We need the stall that ties the thumb to its drive on a rehabilitation glove, 20,000 a year. The thumb slides in from behind, possibly stiff and bent, and must still flex 60 degrees at its end joint. Allow for thumbs up to 75 mm round.

The stall is fixed under a 2 mm cloth strip. Take the middle of the last pair of seats as datum. Ahead of it the strip runs straight for 17 mm; behind it the strip's inner face curves toward the thumb on a 52 mm radius. The strip is 26 mm wide to each side, with end corners of 15.5 mm radius. The seats' feet on top reach 18 mm to each side and 9.2 mm ahead, and the fixing must miss them. The thumb's resistance is 0.2 kg at the tip. It has to breathe and take sweat.

A stretch cloth, 1 mm thick, suits different thumbs and lets the joint bend. It is set over a heated pad, which gives it depth without darts or seams against the skin.

The flange copies the strip's outline, so the edges line up. It is sewn on with 6 mm of allowance, so the seam runs 20 mm from the middle, 2 mm outside the feet, and 11 mm ahead, 1.8 mm clear of them.

The room inside is 37 mm wide and 12 mm deep with rounded corners, 91 mm round in all. Of these the flat strip takes 37 mm and the cloth 54 mm. Over a round thumb of 75 mm, which is 24 mm thick, the cloth must reach about 64 mm from side to side. So the thumb fits only because the cloth stretches, here by a fifth, and the cloth must still give that much after it is shaped.

The sides run back 41 degrees along the curve, but the mouth is cut aslant, so the thumb is closed in only near its tip. That makes entry easy and leaves the joint free. A level cut would just graze the cap and leave about 0.8 mm of its 1 mm at the datum, but behind that it would thin the cap to nothing within 8 mm. So thin an edge would tear as the thumb slides in. The mouth therefore crosses the cap square to the cloth, 7.6 mm behind the datum, and the cap keeps its full 1 mm up to the edge. From there the cut comes down the rounded corners to 8 mm from the strip, turns back with a 3 mm radius, as a sharp corner would invite a tear, and runs along the sides, which are still 3 mm deep at their ends. In the corners it bevels only the last 0.6 mm of the cloth. The cap's edge needs a wear test.

CAD program (CadQuery, mm):

```python
"""Thumb pocket, drawn upside down, with the strip's side at the bottom.

The origin lies on the strip's inner face, under the middle of the last pair of seats; x runs toward the thumb's tip and z toward the thumb.
The drive is two chains of bellows, side by side, that stand on the seats.
"""

import math
import cadquery as cq

FOLDS = 10
PITCH = 3.3
CURVE = 45
CURVE_RADIUS = FOLDS * PITCH / math.radians(CURVE)
NECK_LENGTH = 9.25
FLANGE = 1
STATION = 2 * NECK_LENGTH + FLANGE  # the rigid length between two bellows
LEAD_IN = 0.5
AXIS_HEIGHT = 11.5  # the chain's centre line over the cloth
FOOT_WIDTH = 16
KNIT = 2
LYCRA = 1
THUMB_PITCH = 20
POCKET_STITCH, SEAM_ALLOWANCE = FOOT_WIDTH / 2 + 2, 6  # the pocket's seam runs this far from the chain, clear of the seats
POCKET_HALF = POCKET_STITCH + SEAM_ALLOWANCE
POCKET_RIM, POCKET_BEND = SEAM_ALLOWANCE + 1.5, 1.2  # from the cut edge to the room for the finger
POCKET_TIP = 17  # the straight end of strip and pocket
POCKET_DEPTH, POCKET_SWEEP = 13, 42  # its depth, and the angle that it runs back along the curve
MOUTH_AT, MOUTH_DEPTH, MOUTH_RADIUS, MOUTH_SIDE = 11, 8, 3, 3  # the mouth crosses the cap at this angle behind the origin, turns back this far from the strip, with this radius, and leaves the sides this deep at their ends
STATION_RADIUS = CURVE_RADIUS + STATION / 2 / math.tan(math.radians(CURVE) / 2)  # a chain's stations lie on this circle
KNIT_RADIUS = STATION_RADIUS - AXIS_HEIGHT  # and the knit's outer face on this one
POCKET_AXIS_Z = KNIT_RADIUS - KNIT


def pocket_plan(inset=0):
    """The length, width and corner radius of the flange at the pocket's tip, or of a line that far inside it."""
    return POCKET_TIP - inset, 2 * (POCKET_HALF + THUMB_PITCH / 2 - inset), POCKET_HALF - LEAD_IN - inset


def pocket_room(cloth=0):
    """The room for the fingertip, with that much cloth round it."""
    length, width, radius = pocket_plan(POCKET_RIM - cloth)
    return (
        cq.Workplane("XY")
        .box(length, width, POCKET_DEPTH - LYCRA + cloth, centered=(False, True, False))
        .edges("not (<X or <Z)")
        .fillet(radius)
    )


def pocket_rim():
    """Selects the edges where the cloth turns from the pocket into its flange."""
    length, width, _ = pocket_plan(POCKET_RIM - LYCRA / 2)
    return cq.selectors.BoxSelector((LEAD_IN, -width / 2, -0.1), (length, width / 2, 0.1))


def on_curve(angle, depth):
    """The x and z of a place that far back along the curve, and that far from the strip."""
    centre, turn = POCKET_AXIS_Z, math.radians(angle)
    return -(centre - depth) * math.sin(turn), centre - (centre - depth) * math.cos(turn)


length, width, radius = pocket_plan()
tip = (
    cq.Workplane("XY")
    .box(length, width, LYCRA, centered=(False, True, False))
    .edges("|Z and >X")
    .fillet(radius)
    .union(pocket_room(LYCRA))
    .cut(pocket_room())
    .edges(pocket_rim())
    .fillet(POCKET_BEND)
)

# the fingertip's shape, carried back along the finger
stall = tip.faces("<X").revolve(POCKET_SWEEP, (0, 0, POCKET_AXIS_Z), (0, 1, POCKET_AXIS_Z))

# the mouth cuts cap and flange toward the curve's centre, and so square to the cloth
corner, end = on_curve(MOUTH_AT, MOUTH_DEPTH), POCKET_SWEEP - 1
reach = POCKET_HALF + THUMB_PITCH
mouth = (
    cq.Workplane("XZ", origin=(0, reach, 0))
    .polyline([(0, POCKET_AXIS_Z), corner, on_curve(end, MOUTH_SIDE), on_curve(end, -KNIT), on_curve(90, -KNIT)])
    .close()
    .extrude(2 * reach)
    .edges(cq.selectors.NearestToPointSelector((corner[0], 0, corner[1])))
    .fillet(MOUTH_RADIUS)
)

result = stall.cut(mouth)
```
